Before opening the fuse door of a 5 kV switch, the operator must see that its blades are open. This fixed panel above the fuse door closes off the live jaws and holds the window. Positions count from the front face of two posts (y), the centreline (x) and the ground (z).

- The posts' inner edges are at x = ±295. They offer M6 threads at x = ±315, z = 1,530, 1,820 and 2,110.
- The fuse door below is flush with the posts and ends at z = 1,480. The frame ends at z = 2,385.
- Blades stand at x = 0 and ±200. Jaws are at z = 1,755; open blades end near z = 1,670.
- The pane, 536 x 316 x 6 mm, lies behind the panel, centred on z = 1,700. Six M6 bolts hold it at x = 0 and ±225, z = 1,556 and 1,844.
- An insulating shelf hangs below the panel's foot: top at z = 1,483, front edge 30 mm back, M6 bolts from below at x = 0 and ±250, 46 mm back.
- Barriers begin 86 mm behind the posts' face.
- 300 a year.

The panel is a barrier first and a window frame second, so I make it one 3.04 mm steel sheet, 660 mm wide, that lies on both posts. It runs from 3 mm above the fuse door to 5 mm below the frame's top.

The opening is 480 x 260 mm. It reaches 40 mm beyond the outer blades' centrelines, and from z = 1,570 to 1,830 it takes in both the jaws and the ends of the open blades. The pane's bolts pass 14 mm above and below it.

The foot is folded back 60 mm. This flange stiffens the edge over the door and overlaps the shelf by 30 mm. Three 8 mm holes centre M6 weld nuts on its upper side, because only the underside can be reached once the panel is up. It is 584 mm long and so passes between the posts with 3 mm to spare at each end.

The post holes are 7.5 mm for M6, which allows for a welded frame that is slightly out.

CAD program (OpenSCAD, mm):

```openscad
// Window panel.

$fn = 96;

SHEET = 3.04;
BEND_R = 3.2;
CLEAR = 6.6;
NUT_HOLE = 8;  // centres a DIN 929 weld nut
SMALL_PANEL_HOLE = 7.5;
RELIEF_DEEP = 8;
EAVE = 2385;
FUSE_DOOR_HALF = 292;
FUSE_DOOR_TOP = 1480;
DOOR_GAP = 3;
WINDOW_FLANGE = 60;
INNER_BOLT_X = 315;
INNER_HALF = 330;
WINDOW_PANEL_ZS = [1530, 1820, 2110];
WINDOW_Z = 1700;
WINDOW_W = 480;
WINDOW_H = 260;
WINDOW_CORNER = 20;
WINDOW_BOLTS = [for (x = [-225, 0, 225], y = [-144, 144]) [x, y]];
JAW_GUARD_BOLTS = [for (x = [-250, 0, 250]) [x, -46]];

edge = EAVE - 5;
fold = FUSE_DOOR_TOP + DOOR_GAP;
near = fold + RELIEF_DEEP;
eps = 0.01;

function arc(c, r, a0, a1, n = 24) =
    [for (i = [0:n]) let (a = a0 + (a1 - a0) * i / n) c + r * [cos(a), sin(a)]];

module discs(d, points) {
    for (p = points) translate(p) circle(d = d);
}

module window() {
    translate([0, WINDOW_Z])
        offset(r = WINDOW_CORNER)
            square([WINDOW_W - 2 * WINDOW_CORNER, WINDOW_H - 2 * WINDOW_CORNER], center = true);
}

// The sheet that lies on the inner posts, with its window and bolt holes.
module sheet() {
    translate([0, SHEET, 0])
        rotate([90, 0, 0])
            linear_extrude(SHEET)
                difference() {
                    translate([-INNER_HALF, near]) square([2 * INNER_HALF, edge - near]);
                    discs(SMALL_PANEL_HOLE, [for (side = [-1, 1], z = WINDOW_PANEL_ZS) [side * INNER_BOLT_X, z]]);
                    window();
                    translate([0, WINDOW_Z]) discs(CLEAR, WINDOW_BOLTS);
                }
}

// The flange turned back between the posts, with its bend.
module flange() {
    bend = [-BEND_R, fold + SHEET + BEND_R];
    translate([-FUSE_DOOR_HALF, 0, 0])
        rotate([90, 0, 90])
            linear_extrude(2 * FUSE_DOOR_HALF)
                polygon(concat(
                    [[-WINDOW_FLANGE, fold]],
                    arc(bend, BEND_R + SHEET, -90, 0),
                    [[SHEET, near + eps], [0, near + eps]],
                    arc(bend, BEND_R, 0, -90),
                    [[-WINDOW_FLANGE, fold + SHEET]]
                ));
}

union() {
    sheet();
    difference() {
        flange();
        translate([0, 0, fold - 1])
            linear_extrude(SHEET + 2)
                discs(NUT_HOLE, JAW_GUARD_BOLTS);
    }
}
```
